One kind of 70 mm pivot pin has to serve four joints of a manipulator's boom: shoulder, elbow, the base of the elbow cylinder and the shoulder's link. In all four the welded bosses are 120 mm across and their outer faces 356 mm apart; inside, the moving part runs on two 50 mm long bushes, which start 28.5 mm from the outer faces at shoulder and elbow, and 48.5 mm at the link, where the bosses are 45 mm thick; the cylinder has its own eye, 264 mm wide. The link loads the pin with up to 630 kN; the pin must neither turn with the bushes nor creep out, must bring grease to them from outside, and is needed 48 times a year.

At the link, each half of the load bends the pin with 315 kN × 51 mm / 33,400 mm³ = 481 MPa. That calls for 42CrMo4, turned, hardened and ground to 69.8 mm.

A 106 mm flange, 6 thick, stops it on one side, and a circlip groove 0.6 mm beyond the 356 mm grip on the other. Bush drag can reach 0.15 × 630 kN × 35 mm = 3.3 kN m. On one M8 screw, 46 mm out, that would be 72 kN, which shears it. So the flange has two flats, 76 mm across, for a stop on the boss; the screw's hole only serves to keep the pin in.

The grease nipple sits sunk in the flange. Its way opens 84 mm down, between the bushes at shoulder and elbow. At the link it opens inside the first bush, so the far one there is fed less well. A relief under the flange lets the grinding wheel run out.

The model, in build123d:

```python
"""Boom pin."""

import math
from collections import namedtuple
from build123d import *

def turned(point, angle, about=(0, 0)):
    """A point of a frame that stands at `about` and is turned by `angle`."""
    c, s = math.cos(math.radians(angle)), math.sin(math.radians(angle))
    return (about[0] + point[0] * c - point[1] * s, about[1] + point[0] * s + point[1] * c)


PLAY = 0.2  # on a pin's diameter, so that it passes two lugs welded in a jig
LEAD_IN, RELIEF, RELIEF_WIDE = 1, 0.3, 2.5  # a ground pin has a DIN 509 E relief under its flange
KNUCKLE_PIN = 90
BOOM_PIN = 70
FLANGE_T, FLANGE_RIM, KEEPER_OFF, FLAT_RIM = 6, 18, 11, 3  # a pin's flange; its keeper screw and its two flats stand so far outside the shank
KNUCKLE_FLANGE_T = 12  # a common pin's flats take the drag of both the rod's eye and the inner link
NIPPLE_WELL, NIPPLE_SINK, GREASE_WAY, GREASE_DEPTH, GREASE_OUTLET = 22, 10, 9, 84, 5
HEAD_T, HEAD_RIM, SEAT_L, SEAT_TIGHT = 4, 5, 8, 0.07  # a small pin is pressed into its first lug, so that it does not turn
Clip = namedtuple("Clip", "groove slot thick back lug lug_wide hole gap")  # DIN 471
CIRCLIPS = {25: Clip(23.9, 1.3, 1.2, 3, 4.4, 4, 2, 4.2), 30: Clip(28.6, 1.6, 1.5, 3.5, 5, 4.4, 2, 4.6), 40: Clip(37.5, 1.85, 1.75, 4.4, 6, 5, 2.5, 5.6),
            50: Clip(47, 2.15, 2, 5.1, 6.9, 5.4, 2.5, 6.2), 60: Clip(57, 2.15, 2, 5.8, 7.4, 5.6, 2.5, 7), 70: Clip(67, 2.65, 2.5, 6.6, 8.1, 6, 3, 7.7), 90: Clip(86.5, 3.15, 3, 8.2, 8.8, 7, 3.5, 9)}
CLIP_FLOAT, CLIP_END = 0.6, 8  # end play under a circlip, and the pin's length beyond its grip
BOSS_T = 25
M8 = 8
M10 = 10
CLEAR = {3: 3.4, 4: 4.5, 6: 7, 8: 9, 10: 11, 12: 14, 14: 16, 16: 18, 20: 22}
UP = (0, 0, 1)
LEFT = (0, 1, 0)
ORIGIN = (0, 0)
CUT = Mode.SUBTRACT
FORK_HALF = 153


def keeper(point, pin, angle=0):
    return turned((pin / 2 + KEEPER_OFF, 0), angle, point)


def flange_thickness(pin):
    return KNUCKLE_FLANGE_T if pin == KNUCKLE_PIN else FLANGE_T


def outline(points, mode=Mode.ADD):
    """A polygon in the open sketch; a third number rounds that corner."""
    ends, edges = [], []
    for before, corner, after in zip([points[-1], *points], points, [*points[1:], points[0]]):
        at_corner, radius = Vector(corner[:2]), corner[2] if len(corner) > 2 else 0
        back, on = (Vector(before[:2]) - at_corner).normalized(), (Vector(after[:2]) - at_corner).normalized()
        half = math.acos(max(-1, back.dot(on))) / 2
        ends.append((at_corner + back * (radius / math.tan(half)), at_corner + on * (radius / math.tan(half))))
        if radius:
            edges.append(Edge.make_three_point_arc(ends[-1][0], at_corner + (back + on).normalized() * (radius / math.sin(half) - radius), ends[-1][1]))
    close_outline(ends, edges, mode)


def close_outline(ends, arcs, mode):
    lines = [Edge.make_line(a[1], b[0]) for a, b in zip(ends, [*ends[1:], ends[0]]) if (a[1] - b[0]).length > 1e-6]
    face = Face(Wire([*arcs, *lines]))
    add(face if face.normal_at().Z > 0 else -face, mode=mode)


def block(x0, x1, y0, y1, z0, z1, radius=0, along=None, mode=Mode.ADD):
    """A box between those planes in the open part; a radius rounds its four longest edges, or those along an axis."""
    box = Solid.make_box(abs(x1 - x0), abs(y1 - y0), abs(z1 - z0), Plane((min(x0, x1), min(y0, y1), min(z0, z1))))
    add(box.fillet(radius, box.edges().filter_by(along or max(zip(box.bounding_box().size, (Axis.X, Axis.Y, Axis.Z)), key=lambda side: side[0])[1])) if radius else box, mode=mode)


def drilled(diameter, way, depth, *points):
    add([Solid.make_cylinder(diameter / 2, depth, Plane(p, z_dir=way)) for p in points], mode=CUT)


def spun(profile, mode=Mode.ADD):
    """Revolves a half section (radius, z) about Z in the open part."""
    with BuildSketch(Plane.XZ) as half:
        outline(profile)
    revolve(half.sketch, Axis.Z, mode=mode)


def pivot_pin(size, grip, flange=False, clip=False, greased=0, outlet=GREASE_DEPTH, flats=False):
    """The head bears on z = 0, and a flange takes a keeper screw. greased: how many ends have a sunk nipple, a way along the axis and an outlet.
    One feeds the room between a hub's two bushes; where the bushes sit apart, each has its own."""
    r, seat, length = (size - PLAY) / 2, (size + SEAT_TIGHT) / 2, grip + (CLIP_END if clip else 2)
    head, high = (size / 2 + FLANGE_RIM, flange_thickness(size)) if flange else (size / 2 + HEAD_RIM, HEAD_T)
    neck = [(r, -RELIEF_WIDE), (r - RELIEF, 4 * RELIEF - RELIEF_WIDE), (r - RELIEF, 0)] if flange else [(r, -SEAT_L - LEAD_IN), (seat, -SEAT_L), (seat, 0)]
    with BuildPart() as piece:
        spun([(0, -length), (r - LEAD_IN, -length), (r, 2 * LEAD_IN - length), *neck, (head, 0), (head, high - LEAD_IN), (head - LEAD_IN, high), (0, high)])
        if clip:  # DIN 471 groove
            floor, wide = CIRCLIPS[size][:2]
            top = -grip - CLIP_FLOAT
            spun([(floor / 2, top - wide), (size, top - wide), (size, top), (floor / 2, top)], CUT)
        if flange:
            drilled(CLEAR[M8], UP, high, (*keeper(ORIGIN, size), 0))
        for hand in (-1, 1) * flats:
            block(-head, head, hand * (size / 2 + FLAT_RIM), hand * size, 0, high, mode=CUT)
        for face, hole, way in ((high, -outlet, -1), (-length, outlet - grip, 1))[:greased]:  # M10x1 for a DIN 71412 nipple
            drilled(NIPPLE_WELL, (0, 0, way), NIPPLE_SINK, (0, 0, face))
            drilled(M10, (0, 0, way), NIPPLE_SINK + 8, (0, 0, face))
            end = hole + way * GREASE_OUTLET
            spun([(0, end + way * 0.3 * GREASE_WAY), (GREASE_WAY / 2, end), (GREASE_WAY / 2, face), (0, face)], CUT)
            drilled(GREASE_OUTLET, LEFT, size, (0, 0, hole))
    return piece.part


size = BOOM_PIN
half = FORK_HALF + BOSS_T

result = pivot_pin(size, 2 * half, flange=True, clip=True, greased=1, flats=True)
```
